- Middle gear of a toy's reduction: takes the drive from one upright gear and passes it, slower, to the next.
- Datum: its seat, on its own axis; z up. It runs on a fixed steel pin, 2 mm across.
- Driver: 12 teeth, module 0.5, 20°, profile shift +0.3, 12.0 mm away, z −0.4 to 2.6. Above its teeth is a disc 14.8 mm across.
- Driven gear: 36 teeth, shift −0.3, 12.5 mm away on the opposite side, z 2.5 to 6.1. Below its teeth is a 4.8 mm hub.
- Gearbox cover at z 7.0.
- Tooth loads at worst: 1.3 N from the driver, 3.3 N on the driven gear. About 1,100 rpm, greased.
- 100,000 a year.

The two centre distances fix the teeth. At module 0.5, 12.0 mm with a 12-tooth driver leaves 36, and 12.5 mm with a 36-tooth gear leaves 14. The shifts mirror those of the mates, −0.3 on the wheel and +0.3 on the pinion, so the centres stay standard.

I mould both sets of teeth as one acetal piece, which needs no joint between them and runs on the steel pin without a bush. The bore is 2.15 mm.

The wheel is 2 mm thick and passes 0.5 mm under the driven gear's teeth. The pinion carries on to z 6.7, covers the driven gear's full 3.6 mm face and stays clear of the cover. Its tip radius of 4.1 mm passes the driver's disc with 0.5 mm to spare.

The worst tooth sees 3.3 N over 3.6 mm, about 6 MPa with a form factor of 0.3, which is little for acetal.

CAD program (CadQuery, mm):

```python
"""Spur gear."""

import math
import cadquery as cq

MODULE, PRESSURE_ANGLE, BACKLASH = 0.5, 20, 0.1
THIRD_TEETH = 14
WHEEL_TEETH = 36
SHIFT = 0.3  # on the pinions, and taken off the spur wheels
TOOTH_HEIGHTS = {THIRD_TEETH: (1.35, 0.9), WHEEL_TEETH: (1.25, 1.1)}  # root and tip, in modules
SHAFT_D = 2
RUNNING = 0.15
RUNNING_D = SHAFT_D + RUNNING
GEAR_SEAT_Z = 29.4
MOTOR_Z = 36.8
GEAR_Z = GEAR_SEAT_Z + 0.02  # the three upright gears stand on their seats
GEAR_LONG = MOTOR_Z - 0.28 - GEAR_Z
GEAR_FACE = 2
SPUR_LIFT = 0.4


def half_tooth(teeth, shift, r):
    """Half the angle that an involute tooth spans at radius r."""
    pressure = math.radians(PRESSURE_ANGLE)
    pitch_r = MODULE * teeth / 2
    here = math.acos(min(pitch_r * math.cos(pressure) / r, 1))
    thick = MODULE * (math.pi / 2 + 2 * shift * math.tan(pressure)) - BACKLASH / 2
    return thick / (2 * pitch_r) + math.tan(pressure) - pressure - math.tan(here) + here


def gear_radii(teeth, shift):
    """Root and tip. The pinions' tips are short, to keep their land; the wheels' are long, so that the mesh outlasts the bearings' play."""
    pitch_r, (root, tip) = MODULE * teeth / 2, TOOTH_HEIGHTS[teeth]
    return pitch_r + MODULE * (shift - root), pitch_r + MODULE * (shift + tip)


def teeth_of(teeth, shift, z0, z1):
    """A spur gear with a tooth on +x."""
    root, tip = gear_radii(teeth, shift)
    base = MODULE * teeth / 2 * math.cos(math.radians(PRESSURE_ANGLE))
    middle = (base + tip) / 2

    def spot(k, way, r):
        angle = 2 * math.pi * k / teeth + way * half_tooth(teeth, shift, r)
        return r * math.cos(angle), r * math.sin(angle)

    profile = cq.Workplane("XY", origin=(0, 0, z0)).moveTo(*spot(0, -1, root))
    for k in range(teeth):
        if k:
            profile = profile.lineTo(*spot(k, -1, root))
        profile = (
            profile.lineTo(*spot(k, -1, base))
            .threePointArc(spot(k, -1, middle), spot(k, -1, tip))
            .lineTo(*spot(k, 1, tip))
            .threePointArc(spot(k, 1, middle), spot(k, 1, base))
            .lineTo(*spot(k, 1, root))
        )
    return profile.close().extrude(z1 - z0)


def bore(d, z0, z1):
    """A shaft hole with a lead-in at both ends."""
    r = d / 2
    return (
        cq.Workplane("XZ")
        .polyline([(0, z0), (r + 0.25, z0), (r, z0 + 0.3), (r, z1 - 0.3), (r + 0.25, z1), (0, z1)])
        .close()
        .revolve(360, (0, 0), (0, 1))
    )


long = GEAR_LONG - SPUR_LIFT
result = (
    teeth_of(WHEEL_TEETH, -SHIFT, 0, GEAR_FACE)
    .union(teeth_of(THIRD_TEETH, SHIFT, GEAR_FACE, long))
    .cut(bore(RUNNING_D, 0, long))
)
```
